For sweeping loose dust off a road, a nozzle under an air manifold should cover a patch some 200 mm across. The manifold's underside is 730 mm above the road and offers an M20 × 1.5 thread, 17 mm deep, with air at 6.5 bar and never over 8. At 6.5 bar the nozzle may use 1,300 l/min of free air. A neighbouring jet, 24 mm thick, stands 47 mm away, centre to centre. Crews must be able to change the nozzle by hand tool in the field; 400 go out each year.

A free jet widens by itself, at roughly 11° to each side, so height can do the spreading. If the mouth stands 175 mm below the manifold, 555 mm remain, and a plain round jet grows to about 220 mm. A mouth of 4 mm has 12.6 mm² and passes about 1,100 l/min at 6.5 bar, inside the limit.

The body is turned from 6061-T6 bar. A 14 mm bore leads the air down to the mouth; it has twelve times the mouth's area, so little pressure is lost on the way. The mouth itself is 25 mm long. Above the shoulder, 11 mm of thread and a relief groove let the nozzle seat flat. The body is 52 mm across, then 44, which clears the neighbour. A 4 mm hole in its side takes a pin spanner.

The model, in build123d:

```python
"""Wide nozzle. Its shoulder, at z = 0, meets the manifold's underside; z points down, toward the road."""

from collections import namedtuple
from build123d import *

X = Vector(1, 0, 0)
Y = Vector(0, 1, 0)
UP = (Align.CENTER, Align.CENTER, Align.MIN)
DOWN = (Align.CENTER, Align.CENTER, Align.MAX)
PITCH = {3: 0.5, 4: 0.7, 5: 0.8, 6: 1, 8: 1.25, 10: 1.5, 12: 1.75, 16: 2, 20: 2.5}
Holes = namedtuple("Holes", "face points d depth kind through pitch", defaults=("drill", False, None))  # kind: drill, tap, ream or flat
Turned = namedtuple("Turned", "outside inside grooves leads", defaults=((), (), (0, 0)))  # steps along z and grooves in the bore, each (diameter, from, to); how deep the ends are coned for a seal


def facing(origin, normal, across=None):
    """A face at origin that looks along normal."""
    return Plane(origin, x_dir=across or (Y if abs(normal.X) > 0.9 else X), z_dir=normal)


REAM_STOCK = 0.3
CHAMFER = 0.5
LEAD_SLOPE = 3  # a cone that leads a seal's lip on is so many times as long as it is deep: 18 degrees
JET = Turned([(12, -11, -3), (9.6, -3, 0), (24, 0, 30), (16, 30, 52), (10, 52, 68)], [(6, -11, 22), (5.5, 22, 58), (2.5, 58, 68)])  # bores
WIDE_NOZZLE = Turned([(20, -15, -4), (17.6, -4, 0), (52, 0, 90), (44, 90, 175)], [(14, -15, 150), (4, 150, 175)])  # bores
LANCE_HOLDER = Turned([(20, -15, -4), (17.6, -4, 0), (64, 0, 50), (54, 50, 155), (34, 155, 300)], [(14, -15, 130), (15, 130, 270), (16, 270, 300)])
JET_HOLE, NOZZLE_HOLE, HOLDER_HOLE = (Holes(facing((0, shape.outside[2][0] / 2, 15), Y), [(0, 0)], 4, 4) for shape in (JET, WIDE_NOZZLE, LANCE_HOLDER))  # for a pin spanner, DIN 1810 B


def drill_size(holes):
    """The stock drill that goes before a tap or a reamer."""
    if holes.kind not in ("tap", "ream"):
        return holes.d
    core = holes.d - (REAM_STOCK if holes.kind == "ream" else holes.pitch or PITCH[holes.d])
    return round(core, 1) if core < 13 else round(core * 2) / 2


def drilled_depth(holes):
    """How far the drill's full diameter goes: past the thread or the reamed length."""
    return holes.depth + {"tap": 2.5 * (holes.pitch or PITCH.get(holes.d, 0)), "ream": 1.5}.get(holes.kind, 0) * (not holes.through)


def drill(*patterns):
    """Holes; a blind one ends in its drill's point."""
    cutters = []
    for h in patterns:
        r, deep = h.d / 2, drilled_depth(h)
        core, full = drill_size(h) / 2, deep if h.kind == "ream" else h.depth
        if h.through or h.kind == "flat":
            end = [(r, -h.depth - h.through), (0, -h.depth - h.through)]
        else:
            end = list(dict.fromkeys([(r, -full), (core, -full), (core, -deep), (0, -deep - 0.6 * core)]))
        cutter = Solid.revolve(Face(Wire.make_polygon([(u, 0, v) for u, v in [(0, 1), (r, 1), *end]])), 360, Axis.Z)
        cutters += [cutter.moved(h.face.location * Pos(*p)) for p in h.points]
    add(cutters, mode=Mode.SUBTRACT)


def spin(face, points, radii=None, mode=Mode.ADD):
    """An outline of (radius, height) turned about the face's normal; radii rounds some of its corners."""
    with BuildSketch() as outline:
        Polygon(*points, align=None)
        for corner, radius in (radii or {}).items():
            fillet(outline.vertices().sort_by_distance((*points[corner], 0))[0], radius)
    add(Solid.revolve(Plane.XZ * outline.face(), 360, Axis.Z).moved(face.location), mode=mode)


def boss(face, d, height, mode=Mode.ADD):
    """A cylinder from the face: outward, or inward with a negative height."""
    with Locations(face):
        Cylinder(d / 2, abs(height), align=UP if height > 0 else DOWN, mode=mode)


def step_line(steps, side, edge=CHAMFER, leads=(0, 0)):
    """(radius, z) along steps with their edges chamfered; side is 1 outside and -1 in a bore."""
    points = []
    for k, (d, start, end) in enumerate(steps):
        for z, way, other in ((start, 1, k - 1), (end, -1, k + 1)):
            rise = side * (d - steps[other][0]) / 2 if 0 <= other < len(steps) else d
            if side < 0 and d < 25 and 0 <= other < len(steps):  # a drilled step stays sharp
                rise = 0
            c = min(edge, 0.3 * (end - start), rise / 2)
            lead = 0 if 0 <= other < len(steps) else leads[way < 0]
            points += [(d / 2 - side * (lead or c), z), (d / 2, z + way * (LEAD_SLOPE * lead or c))][::way] if rise > 0 else [(d / 2, z)]
    return points


def turn(shape):
    outside = step_line(shape.outside, 1, leads=shape.leads)
    spin(Plane.XY, outside + (step_line(shape.inside, -1) or [(0, outside[0][1]), (0, outside[-1][1])])[::-1])
    for d, start, end in shape.grooves:
        boss(Plane.XY.offset(start), d, end - start, Mode.SUBTRACT)


def turned(shape, *holes):
    with BuildPart() as piece:
        turn(shape)
        if holes:
            drill(*holes)
    return piece.part


result = turned(WIDE_NOZZLE, NOZZLE_HOLE)
```
